A steel plate of 7.8 kg hangs on each side of an ion pump, where it closes the magnetic circuit. Four supports on the chamber's 304L side wall, 170 mm apart along the pump and 160 mm apart in height, must carry its weight and hold its inner face 3.2 mm off the wall, while the magnets and one central nut pull it inward; the plate offers a blind hole for each support, 9 mm in diameter and 6 mm deep. It is lifted on and off by hand, the supports stay on the pump through a 400 °C bake, and 1,600 of them are needed a year.

The plate needs a stop and a hook at four points, and a peg with a shoulder gives both. It is turned from 304L bar and welded to the wall, so nothing loosens in the bake.

The shoulder is 12 mm across and 3.2 mm high. It bears on the plate in a ring around the 9 mm hole and takes the inward pull.

The spigot is 8 mm in diameter, which leaves 0.5 mm all round for errors in the welded positions. It enters the plate by 4.8 mm of the 6 mm, so the shoulder always seats before the tip touches bottom. A 0.5 mm chamfer helps it find the hole while someone holds the plate.

Because of that play, one peg may carry the whole 77 N. At the spigot's root this gives 77 x 2.4 / 50 = 4 MPa, so no larger section is needed.

The model, in CadQuery:

```python
"""Plate peg."""

import cadquery as cq

WIDTH = 336.4
EDGE = 0.5
BODY_W = 306
SIDE_T = 12
SIDE_X = WIDTH / 2 - SIDE_T
STUD_D = 12
STUD_SEAT = SIDE_X - BODY_W / 2
PEG_D = 8
PEG_L = 8


result = (
    cq.Workplane("XY")
    .circle(STUD_D / 2)
    .extrude(STUD_SEAT)
    .faces(">Z")
    .workplane()
    .circle(PEG_D / 2)
    .extrude(PEG_L - STUD_SEAT)
    .faces(">Z")
    .edges()
    .chamfer(EDGE)
)
```
